A control box above coating tanks has a service opening in its floor, closed by a screwed cover. This piece seals the joint against splashes and damp. Datum: the cover's middle.

- Cover 560 x 150, with corners of radius 6.
- Opening 516 x 106, with corners of radius 10.
- Ten spacer sleeves, 8 outside, hold cover and floor 2 apart. They stand at 0, 134.5 and 269 either way along, and 64 either way across.
- It stays on the cover when that is taken off.
- The sheet is only 1.5 thick, so the seal must not need much force.
- 30 a year.

Thin sheet bows between screws if the seal is stiff, so I choose soft closed-cell foam, which also doesn't soak up water. At 3 mm thick it is squeezed by a third when the sleeves meet the floor. The sleeves set that squeeze, so nobody can crush the foam by overtightening.

The ring follows the cover outside and the opening inside, which gives a sealing band 22 wide. The sleeves pass through 8.2 holes in its middle, with about 7 mm of foam left on either side to keep water from the screws.

It is cut in one piece by laser, with no joint to leak and no cutting die to pay for, and glued to the cover.

The model, in build123d:

```python
"""Cover gasket."""

from build123d import *

COVER_SEAL_T = 3
SPACER_OD = 8
COVER_L = 560
COVER_W = 150
COVER_EDGE = 11
COVER_SCREWS = [(x, y) for x in (COVER_EDGE - COVER_W / 2, COVER_W / 2 - COVER_EDGE) for y in [k * (COVER_L / 2 - COVER_EDGE) / 2 for k in range(-2, 3)]]
Z = Vector(0, 0, 1)
CUT = Mode.SUBTRACT


def rods(d, points, z0, z1, plane=Plane.XY, mode=Mode.ADD):
    with Locations(*[plane.location * Pos(x, y, (z0 + z1) / 2) for x, y in points]):
        Cylinder(d / 2, abs(z1 - z0), mode=mode)


def holes(d, points, z0=-30, z1=30, plane=Plane.XY):
    rods(d, points, z0, z1, plane, CUT)


def outline(corners, plane=Plane.XY):
    """A sketch through corners (x, y), or (x, y, radius) where they are rounded."""
    with BuildSketch(plane) as sketch:
        with BuildLine():
            Polyline(*[c[:2] for c in corners], close=True)
        make_face()
        for x, y, radius in (c for c in corners if len(c) == 3):
            fillet(sketch.vertices().sort_by_distance((x, y, 0))[0], radius)
    return sketch.sketch


def slab(length, width, t, radius, x=0, y=0, z=0, mode=Mode.ADD):
    """A plate with round corners, from z up."""
    extrude(outline([(x + i * length / 2, y + j * width / 2, radius) for i, j in ((1, 1), (-1, 1), (-1, -1), (1, -1))], Plane.XY.offset(z)), t, dir=Z, mode=mode)


with BuildPart() as gasket:
    slab(COVER_W, COVER_L, COVER_SEAL_T, 6)
    slab(COVER_W - 4 * COVER_EDGE, COVER_L - 4 * COVER_EDGE, COVER_SEAL_T, 10, mode=CUT)
    holes(SPACER_OD + 0.2, COVER_SCREWS)

result = gasket.part
```
